We need a hinge pin for the cast zinc track of a small robot: 80,000 a year, so seconds count.

Distances run from the track's outer edge. One link has knuckles at 0 to 4.5, 13.8 to 27.2 and 36.5 to 41 mm; its neighbour fills the gaps, at 4.8 to 13.5 and 27.5 to 36.2. The long middle knuckle has a hole of 1.42 mm at its centre, opening to about 1.48 towards its ends. All other holes are at least 1.56 mm. The end knuckles are 3 mm thick at their tips.

The pin goes in from the outer edge and must not creep out as the hinge works. A user must be able to drive it out with a punch from the other side. A jammed track pulls 83 N.

The pin should grip in one place and turn freely everywhere else. The tight middle knuckle is that place.

The shank is 1.4 mm wire, which leaves 0.16 mm of play in the neighbour's holes. A straight knurl, raised to 1.5 mm and 12 mm long, is centred 20.5 mm under the head, inside the 13.4 mm knuckle. It slips through the 1.56 mm holes on the way in, then cuts 0.04 mm deep into the zinc at the knuckle's middle.

The head, 2.4 mm across and 0.6 high, stops it at the right depth and stays within the 3 mm tip. Under the head it is 40 mm long, so the far end lies 1 mm inside the track's edge, where a punch finds it. A short taper there guides it from knuckle to knuckle.

The pin stands 0.08 mm clear all round in the end knuckles, so the two sections beside the middle knuckle take the pull: 83 / (2 x 1.54) = 27 MPa. Bending counts for more: over the 1 mm or so from the knurl's end to the neighbour it gives 41.5 x 1 / 0.27 = 154 MPa. Soft C10C yields at about 200, so it does, and a pin that did bend would soon rest on the end knuckles. At 80,000 a year I head and point it from wire in one blow, roll the knurl, then zinc plate and blacken it.

The model, in FreeCAD:

```python
"""Track pin."""

import FreeCAD as App
import Part
from FreeCAD import Vector

EDGE = 0.3  # length of the slope at each end of the knurl
TRACK_W = 41
PIN_D = 1.4
PIN_KNURL = (1.5, 12)  # straight ribs, raised from the wire, that cut into the middle knuckle: diameter, length
PIN_HEAD = (2.4, 0.6)
PIN_L = TRACK_W - 1


def pin_profile(knurled=True):
    """z = 0 is under the head."""
    (knurl_d, knurl_l), (head_d, head_h), r = PIN_KNURL, PIN_HEAD, PIN_D / 2
    low, high = -(TRACK_W + knurl_l) / 2, -(TRACK_W - knurl_l) / 2
    knurl = [(r, low - EDGE), (knurl_d / 2, low), (knurl_d / 2, high), (r, high + EDGE)] * knurled
    return [(0, -PIN_L), (r - 0.2, -PIN_L), (r, 0.4 - PIN_L), *knurl, (r, 0), (head_d / 2, 0), (head_d / 2, head_h - 0.2), (head_d / 2 - 0.2, head_h), (0, head_h)]


profile = [Vector(x, 0, z) for x, z in pin_profile()]

piece = Part.Face(Part.makePolygon(profile + profile[:1])).revolve(Vector(0, 0, 0), Vector(0, 0, 1), 360)

result = piece
Part.show(result)
```
